Background: sheets stacked 30.45 mm high form the stator core of a 100 W servo motor with twelve coils, one to a tooth. Centre the sheet on the axis, with a tooth at 0°.
- Housing bore 36 mm; the core must grip it by shrink fit.
- The rotor is 20 mm across and has ten poles, so the field alternates at 250 Hz at rated speed and 500 Hz at most.
- Wire of 0.26 mm over its enamel is laid by a needle through the slot openings; slots are lined with 0.2 mm paper.
- A 1.5 mm pin reaches in to radius 17.5 at 90°.
- End insulators have 0.9 mm pegs at radius 16.9, at 30°, 150° and 270°.
- Sheets must leave the tool as a firm pack. Its front sheet is a part of its own, pierced through where this one has pegs, so that packs come apart and the front insulator lies flat.
- 4.3 million a year.

Millions of flat sheets mean a progressive die. I choose M270-35A strip, insulated as delivered. At 0.35 mm its eddy loss is about half that of 0.5 mm sheet, since it goes with thickness squared, and 87 layers make the stack.

The outside is 36.05 mm for 0.05 mm of shrink, and the 20.6 mm bore leaves a 0.3 mm running gap. Teeth are 2.6 mm wide. The ring behind each slot is 1.65 mm at its thinnest, more than half a tooth, as each tooth's flux splits two ways there. Slot openings of 1.6 mm let the needle lay its wire.

Six half-sheared pegs, 1.02 mm across and 0.2 mm high, press into 1.00 mm pits in the next sheet. They stand at radius 16.7 behind every second tooth, where the ring is widest. The three insulator holes and the 1.6 mm pin notch lie behind other teeth, so no two cuts share one spot.

The part in build123d (millimetres):

```python
"""Stator lamination."""

import math
from build123d import *

SHEET_T = 0.35
DIMPLE_PEG_D, DIMPLE_PEG_H, DIMPLE_GRIP = 1, 0.2, 0.02  # interlocks: the die presses each sheet's pegs into the sheet before
STATOR_DIMPLE_R = 16.7
STATOR_DIMPLES = 6
STATOR_D, STATOR_SHRINK, STATOR_BORE = 36, 0.05, 20.6
STATOR_NOTCH_W, STATOR_NOTCH_DEPTH = 1.6, 0.6
SLOTS, TOOTH_W, SLOT_OPENING = 12, 2.6, 1.6
SLOT_HALF_ANGLE = 180 / SLOTS
TIP_LAND, SLOT_NECK, SLOT_BOTTOM, SLOT_CORNER_R = 10.8, 11.2, 16.2, 0.5  # along the slot's middle line
STACK_HOLE_D, STACK_HOLE_R, STACK_HOLES = 1, 16.9, 3


def polar(radius, angle):
    return radius * math.cos(math.radians(angle)), radius * math.sin(math.radians(angle))


def slope(angle):
    return math.tan(math.radians(angle))


def outline(corners, plane=Plane.XY):
    """A polygon of corners (x, y) or (x, y, radius)."""
    with BuildSketch(plane) as sketch:
        Polygon(*[c[:2] for c in corners], align=None)
        for x, y, *radius in corners:
            if radius and radius[0]:
                fillet(sketch.vertices().sort_by_distance((x, y, 0))[0], radius[0])
    return sketch.sketch


def flank(along, inset=0):
    """How far a tooth's flank lies from the slot's middle line."""
    return along * slope(SLOT_HALF_ANGLE) - (TOOTH_W / 2 + inset) / math.cos(math.radians(SLOT_HALF_ANGLE))


SLOT_SIDE = [(STATOR_BORE / 2 - 1, SLOT_OPENING / 2), (TIP_LAND, SLOT_OPENING / 2), (SLOT_NECK, flank(SLOT_NECK), 0.3), (SLOT_BOTTOM, flank(SLOT_BOTTOM), SLOT_CORNER_R)]
SLOT = [(x, -y, *r) for x, y, *r in SLOT_SIDE] + SLOT_SIDE[::-1]
STACK_HOLE_ANGLES = [270 + 360 / STACK_HOLES * k for k in range(STACK_HOLES)]
NOTCH_FLOOR = STATOR_D / 2 - STATOR_NOTCH_DEPTH
STATOR_NOTCH = [(-STATOR_NOTCH_W / 2, NOTCH_FLOOR, 0.2), (STATOR_NOTCH_W / 2, NOTCH_FLOOR, 0.2), (STATOR_NOTCH_W / 2, STATOR_D / 2 + 0.4), (-STATOR_NOTCH_W / 2, STATOR_D / 2 + 0.4)]
STATOR_INTERLOCKS = [polar(STATOR_DIMPLE_R, 360 / STATOR_DIMPLES * k) for k in range(STATOR_DIMPLES)]


def stator_blank():
    slot, notch = outline(SLOT), outline(STATOR_NOTCH)
    with BuildSketch() as blank:
        Circle((STATOR_D + STATOR_SHRINK) / 2)
        Circle(STATOR_BORE / 2, mode=Mode.SUBTRACT)
        with PolarLocations(0, SLOTS, SLOT_HALF_ANGLE):
            add(slot, mode=Mode.SUBTRACT)
        with Locations(*[polar(STACK_HOLE_R, a) for a in STACK_HOLE_ANGLES]):
            Circle(STACK_HOLE_D / 2, mode=Mode.SUBTRACT)
        add(notch, mode=Mode.SUBTRACT)
    return blank.sketch


blank = stator_blank()
interlocks = STATOR_INTERLOCKS
end = False

with BuildPart() as sheet:
    extrude(blank, SHEET_T)
    with BuildSketch():
        with Locations(*interlocks):
            Circle(DIMPLE_PEG_D / 2)
    extrude(amount=SHEET_T if end else DIMPLE_PEG_H, mode=Mode.SUBTRACT)
    if not end:
        with BuildSketch(Plane.XY.offset(SHEET_T)):
            with Locations(*interlocks):
                Circle((DIMPLE_PEG_D + DIMPLE_GRIP) / 2)
        extrude(amount=DIMPLE_PEG_H)

result = sheet.part
```
